At the top of a sprung gripper stem, one part has to join the rod, the suction cup and the vacuum hose. Datum: the centre of its underside, z towards the cup.

- Rod: an M8 stud 11 mm long enters from below; the rod's shoulder bears on the underside.
- Spring: 20 mm outside and 17.6 mm inside, round the same axis. Its end bears at z = 13 mm.
- At full stroke the underside lands on a ring 17.3 mm in diameter.
- Cup fitting: a G1/4 thread enters 7.5 mm from above, on a 17 mm sealing washer.
- Hose elbow: a G1/8 thread 5.5 mm long, at right angles to the axis, sealing under a 12.8 mm collar.
- Vacuum 60 kPa below atmosphere, with no leak towards the rod.
- Side load: 10 N, 93 mm above the datum.
- 900 a year.

The elbow needs a flat face to seal on, and square bar has one already. The head is sawn from 20 mm square 6061-T6 and turned and tapped at both ends; only the side port needs a jig. The flats also take a spanner.

Below z = 13 mm it is turned to a 16.6 mm neck. This passes inside the spring and lands on the ring, so the spring is never the stop.

The body is 28 mm high. From the top come the G1/4 thread and a 6 mm passage. The G1/8 port at z = 23 mm is drilled to the axis and meets that passage.

The M8 hole is blind, and 2.4 mm of metal separates it from the side port. The rod can therefore be solid, and nothing that slides has to seal. Round the G1/4 thread 3.4 mm of wall remains at the flats.

CAD program (FreeCAD, mm):

```python
"""Head. Square bar with turned ends: G1/4 for the nipple on top, G1/8 for the elbow at +x, M8 for the rod below."""

from math import radians, tan
import FreeCAD as App
import Part
from FreeCAD import Vector

M8 = (8, 1.25, 6.8)
G18 = (9.73, 0.907, 8.8)  # ISO 228 G1/8
G14 = (13.16, 1.337, 11.8)  # ISO 228 G1/4
HEAD, HEAD_HEIGHT, HEAD_CORNER, HEAD_FACE, HEAD_BEVEL = 20, 28, 1, 19.6, 35
NECK_D, NECK_LENGTH, NECK_EDGE = 16.6, 13, 0.2
HEAD_TOP = NECK_LENGTH + HEAD_HEIGHT
PORT_Z = HEAD_TOP - 18
CUP_PORT_TAP, CUP_PORT_DRILL, PASSAGE, PASSAGE_DEPTH = 9.6, 11.7, 6, 20
SIDE_PORT_TAP, SIDE_PORT_DRILL = 7.5, 10
STUD_TAP, STUD_DRILL = 13, 15


def turned(points):
    """A round piece about the z axis, from the (radius, z) points of its half section."""
    outline = [Vector(r, 0, z) for r, z in points]
    half = Part.Face(Part.makePolygon(outline + [outline[0]]))
    solid = half.revolve(Vector(0, 0, 0), Vector(0, 0, 1), 360)
    if solid.Volume < 0:
        solid.reverse()
    return solid


def drill_point(d):
    """Height of the 140 degree cone that a drill leaves."""
    return d / 2 * tan(radians(20))


def blind_hole(d, depth, thread=None, tapped=0):
    """The room of a drilled hole from z = 0 down; with a thread, at its major diameter as far as it is tapped."""
    mouth = [(thread[0] / 2, 0), (thread[0] / 2, -tapped), (d / 2, -tapped)] if thread else [(d / 2, 0)]
    return turned([(0, 0), *mouth, (d / 2, -depth), (0, -depth - drill_point(d))])


bevel = (HEAD - HEAD_FACE / 2) * tan(radians(HEAD_BEVEL))
part = Part.makeBox(HEAD, HEAD, HEAD_TOP, Vector(-HEAD / 2, -HEAD / 2, 0))
part = part.makeFillet(HEAD_CORNER, [e for e in part.Edges if e.BoundBox.ZLength > HEAD_TOP / 2])
part = part.common(turned([(0, 0), (NECK_D / 2 - NECK_EDGE, 0), (NECK_D / 2, NECK_EDGE), (NECK_D / 2, NECK_LENGTH), (HEAD_FACE / 2, NECK_LENGTH), (HEAD, NECK_LENGTH + bevel),
                           (HEAD, HEAD_TOP - bevel), (HEAD_FACE / 2, HEAD_TOP), (0, HEAD_TOP)]))

top = Vector(0, 0, HEAD_TOP)
part = part.cut(blind_hole(G14[2], CUP_PORT_DRILL, G14, CUP_PORT_TAP).translated(top))
part = part.cut(blind_hole(PASSAGE, PASSAGE_DEPTH).translated(top))

side_port = blind_hole(G18[2], SIDE_PORT_DRILL, G18, SIDE_PORT_TAP)
side_port.Placement = App.Placement(Vector(HEAD / 2, 0, PORT_Z), App.Rotation(Vector(0, 1, 0), 90))
part = part.cut(side_port)

stud = blind_hole(M8[2], STUD_DRILL, M8, STUD_TAP)
stud.Placement = App.Placement(Vector(0, 0, 0), App.Rotation(Vector(1, 0, 0), 180))
part = part.cut(stud)

result = part.removeSplitter()
Part.show(result)
```
